In a robot's thigh, a drive turns a flat crank whose 10 mm pin, 42 mm from the axis, pulls a rod with up to 6.6 kN. This part closes the crank into a fork, so that the pin is held beyond the rod too, and steadies the crank in a second bearing. Heights count from the crank's face. The rod's bearing needs a gap of 9.1 mm, and the pin ends at 13.5 mm. The bearing is 50 × 65 × 7 with its near face at 12.3 mm, let into a fixed plate whose face is at 14 mm. On the line away from the pin, the crank offers M5 threads at 0 and 12 mm from the axis and a 6 mm dowel hole at 27 mm. The rod swings from 20° to 160° off the crank's line, and when folded it passes 10 mm from the axis. Yearly need: 200.

Held on one side only, the pin would bend under 6.6 kN. Here it gets a reamed 10 mm hole in an ear 4.4 mm thick. Half the load on 10 × 4.4 mm is 75 MPa, which suits 7075.

The link back to the crank has to stand where the rod never comes, so it is a post on the far side of the axis: 18 mm wide, 42 mm long and 9.1 mm high, which also sets the fork's gap. The folded rod clears it by under 2 mm. Two M5 screws clamp the post, and a dowel at 27 mm takes the torque together with the pin.

From the post a thin web, 2.9 mm, spreads to the ear and stays 2 mm short of the fixed plate. A 53 mm shoulder meets only the bearing's inner ring, and a 50 mm journal presses into it for 6.5 mm. The part is milled from plate on both sides. The dowel and pin holes are made in one set-up, because both must line up with the crank.

The model, in FreeCAD:

```python
"""Crank cheek. Closes the crank's fork over the rod, and runs in a second bearing in the outer thigh plate. Its post stands where the rod never comes.
Z = 0 is the drive's output face, so the crank's face, from which the brief counts heights, lies at Z = 12. X points to the pin."""

import math
import FreeCAD as App
import Part
from FreeCAD import Vector


class L:
    """One size of joint actuator. Z is its axis, the output face lies at 0, depths count backward from it."""

    lip = 4  # depth of the output bearing's front
    bearing = (70, 86, 8)  # output bearing: bore, outside, width
    out_pcd = 54
    dowel_d = 6
    gear_l = 20
    stator = (36, 80, 13)  # bore, outside, length

    disc_t = lip + bearing[2]
    gear_end = disc_t + gear_l
    stator_front = gear_end + 3.5
    stator_end = stator_front + stator[2]
    housing_end = stator_end + 2.5


CLEARANCE = {2: 2.4, 2.5: 2.9, 3: 3.4, 4: 4.5, 5: 5.5, 6: 6.6, 8: 9, 10: 10.5, 12: 12.5}
COUNTERBORE = {2: 4.3, 2.5: 5.1, 3: 6.2, 4: 7.6, 5: 9.4}
PRESS = 0.02
END_PLAY = 0.1  # at each thrust face of a plain bearing
RING_DOWEL_L = 14
FLANGE_T = 6
DOWEL_AT = (180,)
THIGH_GAP, THIGH_PLATE_T = 64, 7
KNEE_CRANK = 42
CRANK_T = 12
CRANK_W = 24
KNEE_PIN_D = 10
ROD_BEARING = (19, 6, 16, 9)
FORK_GAP = ROD_BEARING[3] + END_PLAY
FORK_EAR = 4.4
CHEEK_BEARING, CHEEK_SEAT = (50, 65, 7, 55), 5.5  # 61810: bore, outside, width, inner ring; the seat's depth in the thigh plate
CHEEK_POST, CHEEK_SCREWS, CHEEK_GRIP = (-34, 8, 18), (-12, 0), 11  # the post's ends along the crank, and its width
UP = Vector(0, 0, 1)
DOWN = Vector(0, 0, -1)


def bolt_circle(pcd, angles, z=0):
    """Places on a circle."""
    return [Vector(pcd / 2 * math.cos(math.radians(angle)), pcd / 2 * math.sin(math.radians(angle)), z) for angle in angles]


def drilled(places, d, depth, direction=DOWN):
    return [Part.makeCylinder(d / 2, depth, place, direction) for place in places]


def counterbored(seats, m, grip, above):
    return drilled(seats, CLEARANCE[m], grip) + drilled(seats, COUNTERBORE[m], above, UP)


def boss(place, d, height):
    return Part.makeCylinder(d / 2, height, place)


def dowel_holes(places, d, depth):
    """Blind and reamed, drilled a little deeper."""
    return drilled(places, d, depth, UP) + drilled(places, round(d - 0.2, 1), depth + 1, UP)


def face(curves):
    return Part.Face(Part.Wire([curve.toShape() for curve in curves]))


THIGH_FACE = THIGH_GAP / 2 + THIGH_PLATE_T
KNEE_OUTPUT = L.housing_end - FLANGE_T - THIGH_FACE


def post_outline(start, end, width, z):
    r = width / 2
    a, b = Vector(start + r, -r, z), Vector(end - r, -r, z)
    c, d = Vector(end - r, r, z), Vector(start + r, r, z)
    return face([
        Part.LineSegment(a, b),
        Part.Arc(b, Vector(end, 0, z), c),
        Part.LineSegment(c, d),
        Part.Arc(d, Vector(start, 0, z), a),
    ])


def crank_outline(hub, z):
    r, fillet = CRANK_W / 2, 9
    # centre of the fillet between hub and arm
    cy = r + fillet
    cx = math.sqrt((hub + fillet) ** 2 - cy ** 2)
    hub_x, hub_y = cx * hub / (hub + fillet), cy * hub / (hub + fillet)
    middle = (Vector(hub_x - cx, hub_y - cy, 0) + Vector(0, -fillet, 0)).normalize() * fillet
    mid_x, mid_y = cx + middle.x, cy + middle.y
    return face([
        Part.Arc(Vector(hub_x, hub_y, z), Vector(-hub, 0, z), Vector(hub_x, -hub_y, z)),
        Part.Arc(Vector(hub_x, -hub_y, z), Vector(mid_x, -mid_y, z), Vector(cx, -r, z)),
        Part.LineSegment(Vector(cx, -r, z), Vector(KNEE_CRANK, -r, z)),
        Part.Arc(Vector(KNEE_CRANK, -r, z), Vector(KNEE_CRANK + r, 0, z), Vector(KNEE_CRANK, r, z)),
        Part.LineSegment(Vector(KNEE_CRANK, r, z), Vector(cx, r, z)),
        Part.Arc(Vector(cx, r, z), Vector(mid_x, mid_y, z), Vector(hub_x, hub_y, z)),
    ])


def cheek_screws(z):
    return [Vector(x, 0, CRANK_T + z) for x in CHEEK_SCREWS]


CHEEK_RACE = THIGH_GAP / 2 - KNEE_OUTPUT + CHEEK_SEAT - 0.2 - CHEEK_BEARING[2]  # over the knee drive's output face

(start, end, width), web, top = CHEEK_POST, CRANK_T + FORK_GAP, CHEEK_RACE + CHEEK_BEARING[2] - 0.5
cheek = post_outline(start, end, width, CRANK_T).extrude(Vector(0, 0, FORK_GAP))
cheek = cheek.multiFuse([
    crank_outline(1 - start, web).extrude(Vector(0, 0, CHEEK_RACE - 0.3 - web)),
    boss(Vector(KNEE_CRANK, 0, web), KNEE_PIN_D + 7, FORK_EAR),
    boss(Vector(0, 0, web), CHEEK_BEARING[3] - 2, CHEEK_RACE - web),
    boss(Vector(0, 0, web), CHEEK_BEARING[0] + PRESS, top - web),
]).removeSplitter()
holes = drilled([Vector(KNEE_CRANK, 0, top)], KNEE_PIN_D, top)
holes += dowel_holes(bolt_circle(L.out_pcd, DOWEL_AT, CRANK_T), L.dowel_d - PRESS, RING_DOWEL_L / 2)
holes += counterbored(cheek_screws(CHEEK_GRIP), 5, CHEEK_GRIP, top)
for hole in holes:
    cheek = cheek.cut(hole)

result = cheek.removeSplitter()
Part.show(result)
```
